Each end of a sheathed heating element needs an insulator between its live terminal pin and the earthed steel tube.

- Tube: 15 mm outside, 12.85 mm bore. The space inside is free for at least 6 mm from its end.
- Pin: 6 mm shank on the tube's axis. A hexagon, 8 mm across flats, begins 7.5 mm beyond the tube's end and runs to 15 mm beyond it; an M5 thread follows.
- The insulator goes on last, over thread and hexagon, into wet silicone that seals the tube. The inner 2.5 mm of the hexagon's length may be covered; the outer 5 mm must stay free for a spanner.
- A plate with 15.5 mm holes is later passed over the finished end.
- Voltage: 231 V to earth, in damp and dusty air. The surface path must be at least 6.3 mm.
- Temperature: up to about 200 °C, an estimate still to be tested.
- 27,600 a year.

Heat and damp together point to a ceramic. Steatite insulates well at 200 °C and does not soften or char. At 27,600 a year a press tool pays, and the shape suits it: one step outside and one straight bore, dry-pressed along the axis and fired.

The collar stands 10 mm out of the tube, so the surface path from pin to tube is more than 10 mm against the 6.3 required. It ends where the free 5 mm of the pin's hexagon begins. Its diameter of 14.5 mm is less than the tube's, so the plate with 15.5 mm holes passes over it.

A spigot of 12.55 mm reaches 6 mm into the tube. It leaves 0.15 mm all round for silicone, and the shoulder above it sits on the tube's end.

The bore is a hexagon of 8.3 mm across flats, which slips over the pin's 8 mm. The thinnest wall, at the hexagon's corners in the spigot, is about 1.5 mm, and 1.1 mm at the chamfered end. Both outer rims have a 0.4 mm chamfer.

The part in CadQuery (millimetres):

```python
"""Element bead. Goes on last, over the pin's hexagon, into the wet silicone that seals the sheath's end.
z = 0 is the collar's outer face, 10 mm beyond the sheath's end; the spigot points toward -z."""

import math
import cadquery as cq

SHEATH_D = 15
SHEATH_STOCK_D, SHEATH_STOCK_WALL = 16, 1  # as it is filled; swaging thickens the wall and takes a sixth off the bore's area
SHEATH_BORE = round(math.sqrt(SHEATH_D ** 2 - 4 * SHEATH_STOCK_WALL * (SHEATH_STOCK_D - SHEATH_STOCK_WALL)), 2)
BEAD_D, BEAD_L, BEAD_PROUD, BEAD_FLATS = 14.5, 16, 10, 8.3

piece = cq.Workplane("XY").circle(BEAD_D / 2).extrude(-BEAD_PROUD)
piece = piece.union(cq.Workplane("XY").circle(SHEATH_BORE / 2 - 0.15).extrude(-BEAD_L))
piece = piece.faces("<Z or >Z").edges().chamfer(0.4)
piece = piece.cut(cq.Workplane("XY").polygon(6, BEAD_FLATS / math.cos(math.pi / 6)).extrude(-BEAD_L))

result = piece
```
